This piece is the long middle of a robot's upper arm, between two end pieces whose shoulders face each other 233 mm apart; their centring spigots, 20 mm long, will be turned to suit it. Measured from the shoulder axis it runs from 96 to 329 mm, and a 5 kg load hangs at 917 mm, under which this piece alone may add no more than 0.15 mm of sag at the load. The joint can also bend it with 150 Nm. Three wires pass inside, the outside is open to view and touch, and the joints at either end are 116 mm across. We need 6,000 a year.

Sag decides here, not strength. A round tube is equally stiff whichever way the arm leans, and leaves the middle free for wires. Drawn 6061-T6 tube of 86 x 3 mm has a second moment of area of 674,000 mm⁴. With the load at 917 mm it adds 49 × (821³ − 588³) / (3 × 69,000 × 674,000) = 0.12 mm. A 2 mm wall would give 0.18 mm and miss the limit.

At 150 Nm the stress is 150,000 / 15,700 = 10 MPa, so the ends can be welded on although the heat softens the alloy beside the seam.

The piece is sawn and faced to 233 mm. A 0.6 mm chamfer inside each end leads the spigot in. The outside stays plain up to the edge, so that the seam can be dressed flush. It needs no tooling of its own.

CAD program (build123d, mm):

```python
"""Upper tube, along z. z = 0 is its end toward the shoulder, 96 mm from the shoulder axis.

Of the joint's sizes in LARGE, only r and port_face count here; the joint's levels have an origin of their own.
"""

from math import acos, copysign, hypot, sqrt, tan
from build123d import *

UPPER_ARM = 425
RING_PLAY = 0.01
NUT = {5: (8, 4.7), 6: (10, 5.2)}  # ISO 4032: across flats, height
PLATE_T, BOARD_T, HEAD_T, AIR_GAP = 2, 1.6, 3, 0.5
KEY_SLOT_DEPTH = 5
TUBE_PRESS, TUBE_LIP = 0.02, 1  # output flange and encoder hub on the cable tube: interference on the radius, and the lip that each stops on
TAIL_FLANGE_T = 0.8
STROKE = 3
GUARD_GAP = 1


def stacked(s):
    """Works a joint's levels out from its sizes. The origin is where joint axis (z, toward the cap) and side port (x) cross."""
    s.deck = s.floor + s.floor_t
    s.race_z = s.floor - s.hat_t - s.race_w
    s.spline_top = s.spline_z + s.spline_w
    s.front_z = s.spline_z - 1 - s.bearing_w
    s.front_seal_z = s.front_z - s.preload_gap - s.seal_w
    s.rear_z = s.floor + 0.5
    s.rear_seal_z = s.rear_z + s.bearing_w + 0.5
    s.boss_top = s.rear_seal_z + s.seal_w + 1.2
    s.stator_top = s.stator_z + s.stack
    s.hub_z = s.stator_z - 0.5
    s.shaft_z, s.shaft_top = s.front_seal_z + 0.5, s.key_z + KEY_SLOT_DEPTH / 2
    s.spring_z = s.star_z - s.washer_t - s.spring_gap
    s.clip_z = s.star_z + s.star_t + s.washer_t
    s.pin_top = s.star_z + STROKE - 1
    s.pin_z = s.pin_top - s.pin_length
    s.plate_top = s.plate_z + PLATE_T
    s.nose_z = s.plate_z - NUT[s.coil_nose][1] - 0.8
    s.hub_top = s.plate_z - HEAD_T - AIR_GAP
    s.code_z = s.plate_top + HEAD_T + AIR_GAP
    s.board_z = s.plate_top + s.standoff
    s.board_top = s.board_z + BOARD_T
    s.tube_z, s.tube_top = s.flange_hub + TUBE_LIP, s.code_z + s.code_t
    s.tube_seat = s.tube_r - RING_PLAY - TUBE_PRESS
    s.tail_top = s.plate_top + TAIL_FLANGE_T
    s.guard_r, s.guards = s.star_tip + GUARD_GAP, {0: s.ring_top + 0.5, 270: s.star_z - 0.2}  # angle: lower edge
    s.wire_pitch = s.wire_d + 0.2
    s.out_seat = s.spline_top + s.out_grip - s.out_length
    s.notch_r = s.riser_r - 3.5
    return s


@stacked
class LARGE:
    name, torque, rated = "Large", 150, 120
    r, mouth, port, pitch, crotch, blend = 58, -65, 59, 137.8, (0.8, 0.8), 26
    rim, slope, crown, tilt, dome, bead_h, pads = 38, 22.5, 69, 10, 600, 5, ()
    post_r, posts = 49, {45: 25, 135: 15, 225: 15, 315: 25}  # cap screws: angle, length of the top standoff
    band_t, band_w = 1.5, 13.5
    port_face, port_bore, spoke_top, eye_r, port_wall = 65, 40.5, 60, 13, 2.4
    spokes = (30, 90, 150, 210, 270, 330)
    floor, floor_t, boss_r, ring_top, plate_z, plate_dowels = -30, 6, 21.5, 3, 23, (67.5, 247.5)
    gear_r, hat_t, race_w, race_r, race_bore = 55, 3, 21, 45, 34  # size 25 strain wave gear
    spline_z, spline_w, spline_r, spline_pilot, tooth_r = -58, 9, 42.5, 3, 31.5
    screw, screws, gear_circle, gear_length, out_circle, out_length, out_grip = 4, 12, 51, 30, 37.5, 25, 7
    flange_face, flange_hub, flange_r = -72.8, -81.8, 45.5
    bearing, journal_r, inner_r, bearing_r, bearing_w, seal_r, seal_w = "6805", 12.5, 14.4, 18.5, 7, 16, 4
    preload_strip, preload_gap, preload_free = 0.5, 2.3, 4  # 170 N on the input bearings, against the gear's thrust of 120 N at peak torque
    shaft_bore, cam_r, collar_r, press, tube_r, tube_bore = 10.25, 13.5, 14.25, 0.025, 8.5, 7
    key_z, key_length, tail, tail_inner, tail_r = 1.5, 10, "F6703", 9.6, 11.5
    stator_r, stator_bore, stator_z, stack, turns, rotor_bore = 42.5, 26, -15.5, 20, 5, 21
    star_z, star_t, star_bore, star_ring, star_tip, arm_root, arm_tip, arm_blend = 10.5, 1.5, 15, 21, 45, 13, 3.5, 16  # 18 g, 0.6 J at full speed
    washer_t, clip_t, clip_w, clip_groove = 1, 1.5, 3.5, 14.3  # DIN 471 30
    # Bronze on steel, dry, at friction 0.15 to 0.3: the star slips at 130 to 260 Nm at the joint; the loaded arm asks 113, and the gear bears 369 for a moment.
    spring_t, spring_gap, spring_free = 0.6, 0.9, 1.55  # disc spring, 240 N on the flat of its curve
    brake_r, brake_angle, guide_w, pin_d, pin_head, pin_length, coil_r, coil_h, coil_nose = 47.5, 165, 10.5, 6, 5.5, 23, 5.5, 18, 6
    code_bore, code_r, code_t, head_r, head_w = 14, 22, 3, 32, 18
    standoff, disc_r, riser_r, wire_d, phase_d, phase_arch = 11, 53, 50.3, 2.4, 2, 13


UPPER_R = 43
UPPER_WALL = 3
BEND_R = 48.5
FLARE_LENGTH = {LARGE.r: 31, BEND_R: 27}
UPPER_TUBE = UPPER_ARM - 2 * (LARGE.port_face + FLARE_LENGTH[LARGE.r])


def contour(corners):
    """Corners (u, v), (u, v, chamfer) or (u, v, 0, radius) of a closed outline, as (u, v, radius of the arc that ends there; + turns left)."""
    points = []
    for before, corner, after in zip(corners[-1:] + corners, corners, corners[1:] + corners):
        u, v, cut, radius = (*corner, 0, 0)[:4]
        if not (cut or radius):
            points.append((u, v, 0))
            continue
        a, b = ([w / hypot(p[0] - u, p[1] - v) for w in (p[0] - u, p[1] - v)] for p in (before, after))
        cut = cut or radius / tan(acos(a[0] * b[0] + a[1] * b[1]) / 2)
        points += [(u + a[0] * cut, v + a[1] * cut, 0), (u + b[0] * cut, v + b[1] * cut, copysign(radius, a[1] * b[0] - a[0] * b[1]))]
    return points


def section(corners, plane=Plane.XY):
    points, edges = contour(corners), []
    for (u0, v0, _), (u1, v1, radius) in zip(points[-1:] + points, points):
        a, b = Vector(u0, v0), Vector(u1, v1)
        if radius:
            sag = copysign(abs(radius) - sqrt(radius ** 2 - (b - a).length ** 2 / 4), radius)
            edges.append(Edge.make_three_point_arc(a, (a + b) / 2 + Vector(v1 - v0, u0 - u1).normalized() * sag, b))
        else:
            edges.append(Edge.make_line(a, b))
    return plane * Face(Wire(edges))


def spun(profile):
    """The solid that a profile of (r, z) corners sweeps about z."""
    return Solid.revolve(section(profile, Plane.XZ), 360, Axis.Z)


def turned(profile, at=Pos(), mode=Mode.ADD):
    add(at * spun(profile), mode=mode)


def tube_profile(r, wall, length):
    return [(r - wall, 0, 0.6), (r, 0), (r, length), (r - wall, length, 0.6)]


r = UPPER_R
wall = UPPER_WALL
length = UPPER_TUBE
profile = tube_profile(r, wall, length)

with BuildPart() as piece:
    turned(profile)

result = piece.part
```
